- Holds the fixed spiral electrode of a vacuum capacitor upright and feeds it current.
- Datum: the flat copper floor it is brazed to, z = 0, 99.5 mm across.
- A 16.94 mm spigot on the axis centres it, at full diameter up to z = 3.5.
- The electrode is a copper strip, 0.5 mm thick, on edge from z = 2.2 to 21.5. Seen from above it runs anticlockwise in 29 half turns of radius 11 mm, growing by 1.23 mm each. Their centres alternate between (-0.615, 0.5) and (0.615, -0.5), with 1 mm straights between and at the ends.
- The strip must stand without play before brazing. In the furnace a weighted comb holds its free edge and presses it into its seat.
- The opposite strip's tips come down to z = 5.0, at up to 15 kV. Keep 1.5 mm from them.
- In vacuum, 70 A rms at 13.56 MHz.
- 300 a year.

A strip 2.6 m long has to stand upright on its edge, so the seat matters more than the plate. A square slot needs clearance, which lets the strip lean. A 60° vee grips both lower edges of the strip without play while the comb presses it down and keeps it upright, and braze fills the rest. It is milled with a stock chamfer cutter, 1.73 mm deep and 2.0 mm wide. In it the 0.5 mm strip sinks 1.3 mm.

The plate is a turned disc of oxygen-free copper, which suits vacuum, brazing and RF current. At 3.5 mm thick it puts the strip's edge at z = 2.2, stays 1.5 mm below the opposite tips, and keeps 1.8 mm of copper under the vee.

The diameter of 96 mm holds the outermost turn, whose outer face reaches 46.5 mm radius. The upper rim is rounded to 1 mm against high field. The 17 mm bore leaves 0.03 mm for braze all round the spigot.

CAD program (CadQuery, mm):

```python
"""Fixed plate. Its upper face is z = 0 here, which is z = 3.5 in the brief."""

from math import radians, tan
import cadquery as cq

SPIGOT_D = 17
STRIP_T = 0.5
GAP = 0.75
FIRST_R = 11
HALF_TURNS = 29
STRAIGHT = 1
POLISH = 0.01  # electropolishing takes this off each face of the strip, and leaves the gap at size
PLATE_D = 96
FIXED_T = 3.5
PLATE_R = 1
VEE, STRIP_SUNK = 60, 1.3  # the strip is wedged between both flanks of a vee, without play, and braze fills the rest
STEP, VEE_SLOPE = STRIP_T - 2 * POLISH + GAP, tan(radians(VEE / 2))
VEE_DEPTH = STRIP_SUNK + STRIP_T / 2 / VEE_SLOPE


def half_turns(first_r):
    """Start, crest and end of each half turn of a two-centre spiral, anticlockwise and outward."""
    for k in range(HALF_TURNS):
        side, r = (-1) ** k, first_r + k * STEP
        yield [(side * (x - STEP / 2), side * (y + STRAIGHT / 2)) for x, y in ((r, 0), (0, r), (-r, 0))]


def spiral_line(first_r, tail):
    """The spiral with a straight tail at each end, and these two ends."""
    arcs = list(half_turns(first_r))
    ends = [(x, y - tail) for x, y in (arcs[0][0], arcs[-1][2])]
    line = cq.Workplane("XY").moveTo(*ends[0])
    for start, crest, end in arcs:
        line = line.lineTo(*start).threePointArc(crest, end)
    return line.lineTo(*ends[1]).wire(), ends


def spiral_vee(way):
    """The groove that seats a spiral, its root above (1) or below (-1) the plate's face."""
    path, ends = spiral_line(FIRST_R, 2 * STRAIGHT)
    half, root = VEE_DEPTH * VEE_SLOPE, (0, way * VEE_DEPTH)
    planes = [cq.Plane(origin=(x, y, 0), xDir=(1, 0, 0), normal=(0, -1, 0)) for x, y in ends]
    vee = (
        cq.Workplane(planes[0])
        .polyline([(-half, 0), root, (half, 0)])
        .close()
        .sweep(path, transition="transformed")
    )
    for plane in planes:
        vee = vee.union(
            cq.Workplane(plane)
            .polyline([(-half, 0), root, (0, 0)])
            .close()
            .revolve(180, (0, 0, 0), (0, 1, 0))
        )
    return vee


result = (
    cq.Workplane("XY")
    .circle(PLATE_D / 2)
    .extrude(-FIXED_T)
    .edges(">Z")
    .fillet(PLATE_R)
    .faces(">Z")
    .workplane(origin=(0, 0, 0))
    .hole(SPIGOT_D)
    .cut(spiral_vee(-1))
)
```
